A sheet-metal wall that carries eight syringe pumps ends 70 mm short of the machine's side plate, and its free end needs a support from the floor. Measure x from the outer face of the wall's end flange, y from the wall's front face and z from the top of the floor. The flange is 1.9 mm thick, reaches back to y = 25, and has holes for M4 screws at y = 15, z = 39.7 and 309.7; the wall's top is at z = 353.7. The floor is 3 mm steel with a hole for one M5 screw from below at x = 7.5, y = 15. The pumps' overhang pushes the top screw back or forth with about 15 N. The place is dry and indoors; 150 a year are needed.

With 15 N at 310 mm, the post is lightly loaded, so the cheapest form wins: a solid aluminium bar of 15 × 25 mm, sawn to 353.7 mm so that it ends level with the wall, then drilled, tapped and powder coated.

The 25 mm side lies along the push. The bending stress is 15 × 310 / (15 × 25² / 6) = 3 MPa. The single foot screw matters more: the post pries about an edge 10.5 mm away, which puts 15 × 310 / 10.5 = 440 N on the M5. An 11 mm deep thread in the end of the bar carries that easily.

The 15 mm thickness gives the two M4 side threads 8 mm of depth without breaking through. One foot screw doesn't stop the post from turning, but the flange, screwed flat to its side, does.

The part in CadQuery (millimetres):

```python
"""Wall post, in the machine's coordinates: the brief's x, y and z start from (545, 240, 90.34)."""

import math
import cadquery as cq

PITCH = {4: 0.7, 5: 0.8}  # metric coarse threads

GAUGE_14 = 1.9
GAUGE_11 = 3.04
PLATE_13 = 12.7
DECK_Z = 100
DECK_REAR = 240
BASE_TOP = DECK_Z - PLATE_13
FLOOR_Z = BASE_TOP + GAUGE_11
WALL_X = 545
WALL_TOP = 444


def tapped(body, plane, points, m, length, grip):
    """Tapped holes; a blind one is drilled two pitches past its thread."""
    pitch = PITCH[m]
    depth = math.ceil(length - grip + 1.5 * pitch)
    return (
        body.copyWorkplane(plane)
        .pushPoints(points)
        .circle(m / 2)
        .cutBlind(depth)
        .pushPoints(points)
        .circle(round(m - pitch, 1) / 2)
        .cutBlind(depth + 2 * pitch)
    )


part = cq.Workplane("XY", origin=(WALL_X, DECK_REAR + 0.5, FLOOR_Z)).box(
    15, 25, WALL_TOP - FLOOR_Z, centered=False
)

# wall screws
part = tapped(part, cq.Workplane("YZ", origin=(WALL_X, 0, 0)), [(255, 130), (255, 400)], 4, 8, GAUGE_14)

# foot screw
part = tapped(part, cq.Workplane("XY", origin=(0, 0, FLOOR_Z)), [(WALL_X + 7.5, 255)], 5, 12, GAUGE_11)

result = part
```
